400,000 of these contacts are needed a year. Each is fixed to the front of a flat copper link, 7.6 mm wide, and receives a blade of 7 x 0.8 mm that comes straight towards the link and stops 1.8 mm short of it. Plastic leaves 8.3 mm in front of the link and 8.5 mm across the blade's thickness. Two such contacts alone hold a plug-in cartridge, which must need 15 to 60 N to pull out, so each should give 7.5 to 30 N with tinned surfaces whose friction may lie between 0.17 and 0.45. A surge of 40 kA for some tens of microseconds must not lift the contact off the blade. The blade may be withdrawn and refitted several times over the years, indoors.

Friction sets the target: with 30 N on each side of the blade, one socket holds with 60 x 0.17 = 10 N to 60 x 0.45 = 27 N, inside the range at both ends.

I form two facing jaws from one strip of phosphor bronze, 0.6 mm thick, on a multi-slide. They touch the blade 6.3 mm in front of the link, so the blade reaches 4.5 mm past the contact. Each jaw is set 2.6° further closed than it sits, and the blade opens it by about 0.25 mm. At the root the stress is 30 x 6 / 0.456 = 395 MPa, which hard bronze strip stands.

A 0.6 mm slit splits each jaw into two fingers. Each carries half the current and feels a quarter of the lifting force, so the total is halved; 40 kA is still to be tested. The tips flare to a 2.3 mm mouth with the blade in, and to about 1.6 mm when empty, still twice the blade's thickness. Bends have a 1.2 mm inside radius.

The part in build123d (millimetres):

```python
"""Spring socket."""

from build123d import *

DRAFT = 0.55
LINK_W = 7.6
SOCKET_T = 0.6
SOCKET_R = 1.2
SOCKET_JAW = [(-8, 1.4), (-6.3, 0.53), (-SOCKET_T / 2, 3.4)]  # as it sits on the blade
SLIT_W, SLIT_Y = 0.6, -4


def front(y):
    """Sketch plane (x, z); it extrudes to the front."""
    return Plane.XZ.offset(-y)


def both_halves(points, less=0):
    """An upper half outline, lowered by less, and its mirror image."""
    return [(y, z - less) for y, z in points] + [(y, less - z) for y, z in reversed(points)]


def drafted(sketch, amount, mode=Mode.ADD, taper=DRAFT):
    """Extrudes a sketch with draft in the part that is being built."""
    prisms = []
    for face in sketch.faces():
        root = Plane(face.center(), z_dir=face.normal_at() * amount)
        with BuildPart() as p:
            extrude(face, amount)
            if taper:
                draft(p.faces().filter_by(root, reverse=True), root, taper)
        prisms.append(p.part)
    add(prisms, mode=mode)


def blocks(plane, places, w, h, amount, mode=Mode.ADD, taper=DRAFT):
    """Drafted rectangular ribs or pockets in the part that is being built."""
    with BuildSketch(plane) as s:
        with Locations(*places):
            Rectangle(w, h)
    drafted(s.sketch, amount, mode, taper)


def bent(path, t, r):
    """Section of a strip of thickness t along a centre line, with inside radius r."""
    with BuildSketch() as s:
        with BuildLine():
            FilletPolyline(*path, radius=r + t / 2)
        trace(line_width=t)
    return s.sketch


with BuildPart() as p:
    extrude(Plane.YZ * bent(both_halves(SOCKET_JAW), SOCKET_T, SOCKET_R), LINK_W / 2, both=True)
    blocks(front(SLIT_Y), [(0, 0)], SLIT_W, LINK_W, LINK_W, Mode.SUBTRACT, 0)

result = p.part
```
